The two legs of a toilet frame's side tend to spread when someone leans on the rail above them. Design the tie that stops this.

It runs level between two vertical round tubes, 25 mm in diameter, with axes 460 mm apart, and it joins them permanently. Take the midpoint between those axes as datum. The worst load on the rail, 1,110 N, puts about 150 N of pull and 6 Nm of bending into the tie.

The joined side frame is dipped and then powder coated as one piece, so no liquid or gas may be trapped. The frame already uses steel tubes of 22, 25 and 28 mm, all with a 1.2 mm wall, and a new size would cost extra. The tie stands in a damp bathroom and is wiped with household cleaners. We need 80,000 a year.

The load is small: 150 N on 78 mm² is 2 MPa, and 6 Nm on 387 mm³ adds 16 MPa. Strength does not choose the tube, so I take the smallest size in stock, 22 × 1.2 mm in S235.

The ends are notched to a 25 mm saddle, so they fit the legs and can be MIG welded all round. The tube is sawn 444 mm long, which stops the notched tips 8 mm from each leg's axis. They end blunt, with no thin edge for the arc to burn away.

Once welded, both ends are closed. An 8 mm hole drilled from top to bottom through both walls, 65 mm from the middle, lets weld gas out. With the frame hung upright it also vents the tie at the top in the phosphate dip and drains it at the bottom afterwards. A level hole, through the tube's sides, would leave about 30 ml of air above it in the dip, and as much liquid below it afterwards. The load puts about 30 MPa on the section left beside the hole, which is still small. Both notches and the hole are made in one jig, which keeps the saddles parallel.

CAD program (OpenSCAD, mm):

```openscad
// Brace.

$fn = 96;

DEPTH = 460;
HOOP_D = 25;
BAR_D = 22;
WALL = 1.2;  // of all tubes
BRACE_HOLE_D = 8;
BRACE_HOLE_Y = -65;
BRACE_EAR = 8;

eps = 0.01;

module straight_tube(diameter, length) {
    difference() {
        cylinder(d = diameter, h = length);
        translate([0, 0, -eps])
            cylinder(d = diameter - 2 * WALL, h = length + 2 * eps);
    }
}

module hoops() {
    for (x = [-DEPTH / 2, DEPTH / 2])
        translate([x, 0, 0])
            cylinder(d = HOOP_D, h = 2 * BAR_D, center = true);
}

// From top to bottom, so that the level tie vents and drains
module cross_hole() {
    translate([BRACE_HOLE_Y, 0, 0])
        cylinder(d = BRACE_HOLE_D, h = 2 * BAR_D, center = true);
}

module brace() {
    difference() {
        translate([BRACE_EAR - DEPTH / 2, 0, 0])
            rotate([0, 90, 0])
                straight_tube(BAR_D, DEPTH - 2 * BRACE_EAR);
        hoops();
        cross_hole();
    }
}

brace();
```
